- Job: closes the underside of a quadcopter's centre, clamping four arm roots against the deck above.
- Datum: craft's centre, x right, y forward, in mm.
- Arm bolts, M3, from below: (±4.2, ±28.5) and (±21, ±35).
- M3 screws into the deck's standoffs: (±9.5, ±32).
- Above, at (±15.25, ±15.25), are the heads of the circuit boards' screws, 5.7 mm across. These screws must be removable from below.
- A landing foot is screwed on from below with four M3 screws at (±11, ±7.5). The space above the plate is 8 mm high and, once the craft is built, open only at the sides, between the arms.
- Load: 35 N of lift and 6.2 N m at each arm's outer bolt, shared with the deck, 11 mm away between mid-planes. The arms lie at 35 degrees to x.
- 12,000 a year, used outdoors.

This plate only has to cover the arm bolts, so it ends just beyond them, at about 54 x 83 mm, with a 42 mm waist. I rout it from 3 mm carbon-epoxy sheet.

Fore and aft each pair of arms brings 7.1 N m, which the two plates carry as about 640 N each. The weakest section runs through the board screws' holes, where 30 x 3 mm is left: 7 MPa, against 600 for the sheet.

Those holes are 6 mm, so a whole screw passes through, head included. Loose nuts on the foot's screws would have to be held from the side, through the 8 mm gap under the deck, so these holes are 4.2 mm and take pressed-in M3 nuts. The remaining twelve are plain 3.2 mm clearance holes. The outline and holes are symmetrical both ways, so the plate fits with either end forward.

The model, in FreeCAD:

```python
"""Bottom plate."""

import math

import FreeCAD as App
import Part
from FreeCAD import Vector

QUADRANTS = [(1, -1), (1, 1), (-1, 1), (-1, -1)]
M3_CLEAR = 3.2
PRESS_NUT_HOLE = 4.2
BOTTOM_T = 3
ARM_BOLTS = [(4.2, 28.5), (21, 35)]  # clear of the landing foot
MID_POST = (9.5, 32)
STACK = 30.5  # 30.5 mm board pattern, four M3
STACK_ACCESS_D = 6
BRACKET_SCREW = (11, 7.5)
BOTTOM_HALF = [(12, 40, 6), (22, 42, 4), (28, 33, 4), (21, 22, 8)]


def outline(corners):
    """A face through corners (x, y, radius)."""
    points = [Vector(x, y, 0) for x, y, _ in corners]
    arcs = []
    for i, (_, _, r) in enumerate(corners):
        p = points[i]
        to_prev = (points[i - 1] - p).normalize()
        to_next = (points[(i + 1) % len(points)] - p).normalize()
        half_angle = to_prev.getAngle(to_next) / 2
        setback = r / math.tan(half_angle)
        middle = p + (to_prev + to_next).normalize() * (r / math.sin(half_angle) - r)
        arcs.append((p + to_prev * setback, middle, p + to_next * setback))

    edges = []
    for i, (start, middle, end) in enumerate(arcs):
        edges.append(Part.LineSegment(arcs[i - 1][2], start).toShape())
        edges.append(Part.Arc(start, middle, end).toShape())
    return Part.Face(Part.Wire(edges))


def both_sides(half):
    return [*half, *[(-x, y, r) for x, y, r in reversed(half)]]


def four(x, y):
    return [(sx * x, sy * y) for sx, sy in QUADRANTS]


def holes(points, diameter):
    return [Part.makeCylinder(diameter / 2, BOTTOM_T, Vector(x, y, 0)) for x, y in points]


MID_POSTS = four(*MID_POST)
BOLTS = [p for bolt in ARM_BOLTS for p in four(*bolt)]
STACK_HOLES = four(STACK / 2, STACK / 2)

plate = outline(
    both_sides([*BOTTOM_HALF, *[(x, -y, r) for x, y, r in reversed(BOTTOM_HALF)]])
).extrude(Vector(0, 0, BOTTOM_T))
plate = plate.cut(
    holes([*BOLTS, *MID_POSTS], M3_CLEAR)
    + holes(STACK_HOLES, STACK_ACCESS_D)
    + holes(four(*BRACKET_SCREW), PRESS_NUT_HOLE)
)

result = plate
Part.show(result)
```
